Job: carry a small camera and the servo that tilts it, 70° down to 80° up, between two yoke arms on a robot car. Origin on the tilt axis at mid-width; x right, y towards the view, z up; mm.

- Camera: 32 square board, 1.6 thick, back face at y = 15.8, centre at z = 10.7. Two screw heads, 3.8 wide and 1.7 high, stand on its back 10 above and below centre. A 16 wide flat cable leaves its lower edge and runs back under the cradle. It goes in and out by hand.
- Servo: case y ±6.1, z −6.1 to 16.7. Its ears rest against a face at x = 2.1, with screws at z = −8.6 and 19.2.
- Left arm: a 4 peg on the axis, x −16.3 to −19.1.
- Arms: 4.7 radius round the axis, from 13.8 outwards, running back and down. The yoke's floor is at z = −17.2. The servo that pans the yoke stands up through it: x ±6.1, y −10.4 to −33.2, top at z = −7.6.
- Stall torque 150 N mm. 6,000 a year.

One ABS moulding does it all: a 2 mm plate at y = 6.2, with the servo behind it and the camera in front.

Two gussets take the servo's ears. The screws are 27.8 mm apart, so a stall puts about 5 N on each. On the left a lug with a 4.25 mm hole turns on the peg, outside the arm. Near the axis the plate narrows to a 24 mm apron that swings between the arms. Its lower edge is rounded front and back, because the flat cable bends round it.

The camera's back lies on ribs 7.6 mm high. Side clips with 0.7 mm barbs hold it, and each clip is rooted at both ends of its window, so it is stiff. Forks on the middle rib fit round the two screw heads and keep the board from sliding.

The windows let the mould form the barbs straight through the plate. Only the lug and screw holes need a slide, and one serves them all.

CAD program (FreeCAD, mm):

```python
"""Camera cradle. The tilt axis runs along x through its origin; the camera is at +y."""

import math
import FreeCAD as App
import Part
from FreeCAD import Vector

SIDES = (-1, 1)  # left, right
DRAFT = 0.6  # degrees, on ribs and in pockets
SHUT_DRAFT = 2.2  # degrees, where the halves of a mould close on each other
MOUNT_TAPPER = (2, 5, 3.8, 1.66)
TAPPER_PILOT = 1.6
SERVO_L = 22.8
SERVO_W = 12.2
SERVO_UP = 6.7
SERVO_HOLES = 27.8
COLLAR_H = 4.3
SERVO_MID = SERVO_W / 2 - SERVO_L / 2
SPLINE_H = 3.2
SPLINE_END = SERVO_UP + COLLAR_H + SPLINE_H
ARM_X = 16.3
PEG_D = 4
PEG_PLAY = 0.25
TILT_SERVO_X = ARM_X - SPLINE_END
PLATE_Y, CRADLE_T, CRADLE_W, CRADLE_TOP, CRADLE_SHOULDER, CRADLE_R = 6.2, 2, 34.6, 29.2, 0.7, 7
APRON_W, APRON_BOTTOM, GUSSET_T, GUSSET_Y, GUSSET_TOP = 24, -10.9, 1.8, -2.4, 26.3
LUG_X, LUG_T, LUG_R, LUG_TOP = -16.65, 1.8, 4.3, 17
CRADLE_EDGE, EJECTOR_X, EJECTOR_Z, EJECTOR_D = 0.6, 10.4, 24, 5.5
CLIP_W, CLIP_L, CLIP_WINDOW_X, CLIP_WINDOW_W, CLIP_WINDOW_L = 15.4, 12.2, 11.3, 3.9, 14.4
BARB, BARB_W, BARB_RISE, CLIP_SQUEEZE = 0.7, 8, 0.2, 0.04  # 5 N spreads a clip by hand; the barb is too near square for a pull to open it
CRADLE_TABS, TAB_L, TAB_T = ((15, 27.2), (11, -4.5)), 3, 2  # width and height of each
REST_X, REST_W, REST_T = 10, 8, 1.3  # two ribs that the camera's back lies on
PLATE_FRONT = PLATE_Y + CRADLE_T
EAR_HOLES = [-SERVO_MID + j * SERVO_HOLES / 2 for j in SIDES]
CAMERA_Y = 15.8
CAMERA_Z = 10.7
CAMERA_W = 32
CAMERA_T = 1.6
MOUNT_SCREWS = 20
CLIP_Z = CAMERA_Z + 1.6


def slope(degrees):
    return math.tan(math.radians(degrees))


def prism(points, direction):
    """A closed polygon, extruded."""
    return Part.Face(Part.makePolygon(points + points[:1])).extrude(direction)


def tapered_block(x, z, width, height, start, end, taper):
    """A block centred on x and z that runs along y and gets narrower from start to end."""
    inset = abs(end - start) * slope(taper)
    low, high = (0, inset) if end > start else (inset, 0)
    left, right, bottom, top = x - width / 2, x + width / 2, z - height / 2, z + height / 2
    return Part.makeWedge(left + low, min(start, end), bottom + low, bottom + high, left + high,
                          right - low, max(start, end), top - low, top - high, right - high)


def clip_wedge(width):
    """The side view of a camera clip or of its barb, so wide at the back of the plate, run right across the cradle."""
    reach = CRADLE_T + CLIP_L
    narrow = width / 2 - reach * slope(SHUT_DRAFT)
    outline = [(0, -width / 2), (reach, -narrow), (reach, narrow), (0, width / 2)]
    return prism([Vector(-CRADLE_W, PLATE_Y + y, CLIP_Z + z) for y, z in outline], Vector(2 * CRADLE_W, 0, 0))


def clip_pair(outline, width):
    """An outline as x and y, on both sides of the cradle."""
    clip = prism([Vector(x, y, 0) for x, y in outline], Vector(0, 0, CRADLE_TOP)).common(clip_wedge(width))
    return clip.fuse(clip.mirror(Vector(0, 0, 0), Vector(1, 0, 0)))


def clip_face():
    """A clip's inner face as x and y, from the back of the plate to the barb's edge."""
    grip, seat = CAMERA_W / 2 - CLIP_SQUEEZE, CAMERA_Y + CAMERA_T + 0.05
    return [(grip + (seat - PLATE_Y) * slope(DRAFT), PLATE_Y), (grip, seat), (grip - BARB, seat + BARB_RISE)]


def barb_tongues():
    """The steel that reaches through the plate's windows and forms the barbs; it leaves both ends of each clip rooted in the plate."""
    face = clip_face()
    return clip_pair([(CLIP_WINDOW_X + 1, PLATE_Y), *face, (CLIP_WINDOW_X + 1.8, face[-1][1])], BARB_W)


edge, tip, face, root = CRADLE_W / 2, PLATE_FRONT + CLIP_L, clip_face(), CLIP_WINDOW_X + CLIP_WINDOW_W + 0.1
outside = [(CAMERA_W / 2 + 0.15, tip), (edge - CLIP_L * slope(DRAFT), tip), (edge, PLATE_FRONT)]
clips = clip_pair([(root, PLATE_FRONT), (CAMERA_W / 2, PLATE_FRONT + 2), *outside], CLIP_W)
barbs = clip_pair([(face[1][0], PLATE_FRONT), *face[1:], (face[2][0], face[2][1] + 0.5), *outside], BARB_W)

# lug
rise, fall = math.radians(146), math.radians(-97)  # where its edges leave the round end
lug_x = LUG_X + 1
ends = [Vector(lug_x, LUG_R * math.cos(a), LUG_R * math.sin(a)) for a in (rise, fall)]
sides = Part.makePolygon([ends[0], Vector(lug_x, PLATE_Y, LUG_TOP), Vector(lug_x, PLATE_FRONT, LUG_TOP + 0.2),
                          Vector(lug_x, PLATE_FRONT, -LUG_R - 1.1), ends[1]])
round_end = Part.Arc(ends[1], Vector(lug_x, -LUG_R, 0), ends[0]).toShape()
lug = Part.Face(Part.Wire(sides.Edges + [round_end])).extrude(Vector(-LUG_T - 2, 0, 0))
spread = PLATE_FRONT * slope(DRAFT)
lug = lug.common(prism([
    Vector(LUG_X + spread, PLATE_FRONT, -CRADLE_TOP),
    Vector(LUG_X - LUG_T - spread, PLATE_FRONT, -CRADLE_TOP),
    Vector(LUG_X - LUG_T + spread, -PLATE_FRONT, -CRADLE_TOP),
    Vector(LUG_X - spread, -PLATE_FRONT, -CRADLE_TOP),
], Vector(0, 0, 2 * CRADLE_TOP)))

# gussets
gusset_cut = prism([
    Vector(-edge, PLATE_Y, GUSSET_TOP - 0.1),
    Vector(-edge, PLATE_Y, GUSSET_TOP + 1),
    Vector(-edge, GUSSET_Y, GUSSET_TOP + 1),
    Vector(-edge, GUSSET_Y, EAR_HOLES[1] + 1.2),
], Vector(2 * edge, 0, 0))
gussets = []
for low, high in ((SERVO_L - SERVO_W / 2 + 0.1, GUSSET_TOP), (APRON_BOTTOM + 0.1, -SERVO_W / 2 - 0.1)):
    gusset = tapered_block(TILT_SERVO_X - GUSSET_T / 2 + 0.03, (low + high) / 2, GUSSET_T, high - low,
                           PLATE_Y + CRADLE_EDGE, GUSSET_Y, DRAFT)
    gussets.append(gusset.cut(gusset_cut))

# plate
outline = [(-edge, CRADLE_TOP), (-edge, -LUG_R), (-APRON_W / 2, -LUG_R), (-APRON_W / 2, APRON_BOTTOM), (APRON_W / 2, APRON_BOTTOM),
           (APRON_W / 2, CRADLE_SHOULDER), (edge, CRADLE_SHOULDER), (edge, CRADLE_TOP)]
cradle = prism([Vector(x, PLATE_Y, z) for x, z in outline], Vector(0, CRADLE_T, 0))
middle = PLATE_Y + CRADLE_T / 2
for z, radius in ((CRADLE_TOP, CRADLE_R), (APRON_BOTTOM, 2)):
    corners = [e for e in cradle.Edges if abs(e.CenterOfMass.z - z) < 0.01 and abs(e.CenterOfMass.y - middle) < 0.01]
    cradle = cradle.makeFillet(radius, corners)
cradle = cradle.makeFillet(CRADLE_EDGE, [e for e in cradle.Edges if e.CenterOfMass.y < PLATE_Y + 0.01])

# the camera cable runs round the apron's edge
cable = Part.makeBox(2 * edge, CRADLE_T, CRADLE_T, Vector(-edge, middle, APRON_BOTTOM - CRADLE_T / 2))
cable = cable.cut(Part.makeCylinder(CRADLE_T / 2, 2 * edge, Vector(-edge, middle, APRON_BOTTOM + CRADLE_T / 2), Vector(1, 0, 0)))
cradle = cradle.cut(cable)

for i in SIDES:
    cradle = cradle.cut(tapered_block(i * (CLIP_WINDOW_X + CLIP_WINDOW_W / 2), CLIP_Z, CLIP_WINDOW_W, CLIP_WINDOW_L,
                                      PLATE_Y, PLATE_FRONT, 1))
    # seats of the ejector pins
    cradle = cradle.cut(Part.makeCylinder(EJECTOR_D / 2, 0.15, Vector(i * EJECTOR_X, PLATE_Y, EJECTOR_Z), Vector(0, 1, 0)))
cradle = cradle.multiFuse([clips, barbs, lug] + gussets).removeSplitter()
cradle = cradle.cut(barb_tongues())

ribs = [tapered_block(0, z, width, TAB_T, PLATE_FRONT, PLATE_FRONT + TAB_L, 1) for width, z in CRADLE_TABS]
ribs += [tapered_block(i * REST_X, CLIP_Z, REST_T, REST_W, PLATE_FRONT, CAMERA_Y, DRAFT) for i in SIDES]

# a rib with a fork round the head of each lens mount screw, so that the camera can't slide any way
rest_l = CAMERA_Y - PLATE_FRONT
inset = rest_l * slope(DRAFT)
screw = Vector(0, PLATE_FRONT, CAMERA_Z + MOUNT_SCREWS / 2)
head_r = MOUNT_TAPPER[2] / 2 + 0.05
fork = tapered_block(0, CAMERA_Z, REST_T, MOUNT_SCREWS, PLATE_FRONT, CAMERA_Y, DRAFT)
fork = fork.fuse(Part.makeCone(head_r + REST_T, head_r + REST_T - inset, rest_l, screw, Vector(0, 1, 0)))
fork = fork.cut(Part.makeCone(head_r, head_r + inset, rest_l, screw, Vector(0, 1, 0)))
fork = fork.common(tapered_block(0, CAMERA_Z, CRADLE_W, MOUNT_SCREWS + 1, PLATE_FRONT, CAMERA_Y, DRAFT))
fork = fork.common(Part.makeBox(CRADLE_W, rest_l, MOUNT_SCREWS, Vector(-edge, PLATE_FRONT, CAMERA_Z)))  # upper half
fork = fork.fuse(fork.mirror(Vector(0, 0, CAMERA_Z), Vector(0, 0, 1))).removeSplitter()
cradle = cradle.multiFuse(ribs + [fork]).removeSplitter()

cradle = cradle.cut(Part.makeCylinder((PEG_D + PEG_PLAY) / 2, LUG_T + 1, Vector(LUG_X + 0.5, 0, 0), Vector(-1, 0, 0)))
for z in EAR_HOLES:
    # the ear screws pass right through; each holds about 130 N, and a stalled servo asks about 5
    cradle = cradle.cut(Part.makeCylinder(TAPPER_PILOT / 2, GUSSET_T + 1, Vector(TILT_SERVO_X + 0.5, 0, z), Vector(-1, 0, 0)))

result = cradle.removeSplitter()
Part.show(result)
```
